This cap closes the front of a small hollow-shaft motor and is the face by which the motor hangs from a machine. Heights run forward from the stator's end face.
- Host bracket at 8 mm: NEMA 17, 42 mm square, four M3 on a 31 mm square entering 4.5 mm, pilot 22 mm across and 2 mm high.
- Stator: 42 mm square, bore 26 mm. The rotor turns in it with a 0.07 mm gap and ends 2 mm inside. Eight pegs, 1.6 mm across and 0.25 mm high, stand on its face at radius 21.8 mm, 9.5 degrees either side of each diagonal.
- Four M3 tie screws come through the stator on the same 31 mm square and reach 3.5 mm past it.
- Bearing 10 x 19 x 5 mm, its shaft passing through the cap, from 1 to 6 mm, then 0.5 mm for a wave washer and 0.3 mm for a shim. Preload 30 N.
- Coil ends: radius 13.8 mm out to an octagon 37.1 mm across flats, 4.9 mm high.
- 3,000 a year.

The cap has to centre a bearing on the stator's bore within a few hundredths, and leave a deep ring free for the coil ends. Milling that ring from solid 3,000 times a year is slow, so the cap is die-cast in A380, and its fits, faces and threads are machined.

A spigot, 25.98 mm across and 1 mm high, enters the 26 mm bore. The bearing seat runs through it, so both fits share one axis. The seat's shoulder lies at 6.8 mm, which is the bearing's front face at 6 mm plus washer room and shim, and opens to 16.4 mm for the shaft.

The pocket is 5.4 mm deep with 2.5 degrees of draft, and leaves 2.6 mm of metal under the mounting face. One M3 thread right through each corner serves both the host's screw and the tie screw: 4.5 and 3.5 mm make up the 8 mm, with nothing to spare. Eight shallow pits, 2 mm across, clear the stator's pegs so that the faces meet flat.

CAD program (CadQuery, mm):

```python
"""Front cap."""

import math
import cadquery as cq

FRAME, CORNER = 42, 4
BOLT_SQUARE = 31
MOUNT_THREAD = 3
PILOT_D, PILOT_H = 22, 2
FRONT_CAP_L = 8
LEAD_IN = 0.3
SHEET, STATOR_SHEETS = 0.5, 62
STACK_L = SHEET * STATOR_SHEETS
BORE_D = 26
POLES = 8
LOCK_R = 21.8
LOCK_SPREAD = 9.5
STACK_FRONT_Z = -FRONT_CAP_L
STACK_MID_Z = STACK_FRONT_Z - STACK_L / 2
ROTOR_SHEET = SHEET
CUP_SHEETS = 12
MAGNET_T = 1.5
CUP_L = CUP_SHEETS * ROTOR_SHEET
ROTOR_L = 4 * CUP_L + 2 * MAGNET_T
ROTOR_REAR_Z = STACK_MID_Z - ROTOR_L / 2
ROTOR_FRONT_Z = ROTOR_REAR_Z + ROTOR_L
BEARING_GAP = 3
BEARING_D = 19
BEARING_W = 5
WASHER_GAP = 0.5
SHIM_T = 0.3
FRONT_BEARING_Z = ROTOR_FRONT_Z + BEARING_GAP
SHIM_Z = FRONT_BEARING_Z + BEARING_W + WASHER_GAP
CAP_DRAFT, CORE_DRAFT, CAP_BLEND = 1, 2.5, 0.5
POCKET, POCKET_R, POCKET_FILLET = 18.9, 1.5, 1  # room for the end turns
FRONT_POCKET_H = 5.4
SPIGOT_D, SPIGOT_H, HUB_D = BORE_D - 0.02, 1, 26.6
SHOULDER_D = 16.4
FRONT_SEAT_H = SHIM_Z + SHIM_T - STACK_FRONT_Z
PIT_D, PIT_H = 2, 0.5  # take the first sheet's interlocks


def polar(r, angle):
    return r * math.cos(math.radians(angle)), r * math.sin(math.radians(angle))


POLE_ANGLES = [k * 360 / POLES for k in range(POLES)]
TIE_SPOTS = [(x * BOLT_SQUARE / 2, y * BOLT_SQUARE / 2) for x in (1, -1) for y in (1, -1)]
LOCK_SPOTS = [polar(LOCK_R, a + side * LOCK_SPREAD) for a in POLE_ANGLES[1::2] for side in (-1, 1)]


def rounded_polygon(points, radius):
    return cq.Sketch().polygon(points + points[:1]).vertices().fillet(radius).reset()


def frame_outline(blend=CAP_BLEND):
    a, b = FRAME / 2, FRAME / 2 - CORNER
    return rounded_polygon([(a, -b), (a, b), (b, a), (-b, a), (-a, b), (-a, -b), (-b, -a), (b, -a)], blend)


def octagon(apothem, radius):
    corner_r = apothem / math.cos(math.pi / POLES)
    return rounded_polygon([polar(corner_r, a + 180 / POLES) for a in POLE_ANGLES], radius)


def half_section(*points):
    """A closed (radius, z) profile to revolve about z."""
    return cq.Workplane("XZ").polyline(points).close()


def cap_pocket(depth):
    """The cored ring between a cap's wall and its bearing hub."""
    hub = cq.Solid.makeCone(HUB_D / 2, HUB_D / 2 + depth * math.tan(math.radians(CORE_DRAFT)), depth)
    return (
        cq.Workplane("XY")
        .placeSketch(octagon(POCKET, POCKET_R))
        .extrude(depth, taper=CORE_DRAFT)
        .cut(cq.Workplane(obj=hub))
        .faces(">Z")
        .edges()
        .fillet(POCKET_FILLET)
    )


def bearing_seat(depth, through):
    """Seat for a 6800 bearing, H7, with a shoulder for its outer ring."""
    seat, shoulder = BEARING_D / 2, SHOULDER_D / 2
    return half_section((0, -SPIGOT_H), (seat + LEAD_IN, -SPIGOT_H), (seat, LEAD_IN - SPIGOT_H), (seat, depth), (shoulder, depth), (shoulder, through), (0, through))


spigot = cq.Workplane("XY").circle(SPIGOT_D / 2).extrude(-SPIGOT_H)
pilot = cq.Workplane("XY", origin=(0, 0, FRONT_CAP_L)).circle(PILOT_D / 2).extrude(PILOT_H)  # NEMA 17 pilot
seat = bearing_seat(FRONT_SEAT_H, FRONT_CAP_L + PILOT_H).revolve(360, (0, 0, 0), (0, 1, 0))
# NEMA 17 mounting holes; the tie screws take their rear ends
mount_holes = cq.Workplane("XY").pushPoints(TIE_SPOTS).circle(MOUNT_THREAD / 2).extrude(FRONT_CAP_L)
pits = cq.Workplane("XY").pushPoints(LOCK_SPOTS).circle(PIT_D / 2).extrude(PIT_H)

result = (
    cq.Workplane("XY")
    .placeSketch(frame_outline())
    .extrude(FRONT_CAP_L, taper=CAP_DRAFT)
    .cut(cap_pocket(FRONT_POCKET_H))
    .union(spigot)
    .union(pilot)
    .edges("<Z or >Z")
    .chamfer(LEAD_IN)
    .cut(seat)
    .cut(mount_holes)
    .cut(pits)
)
```
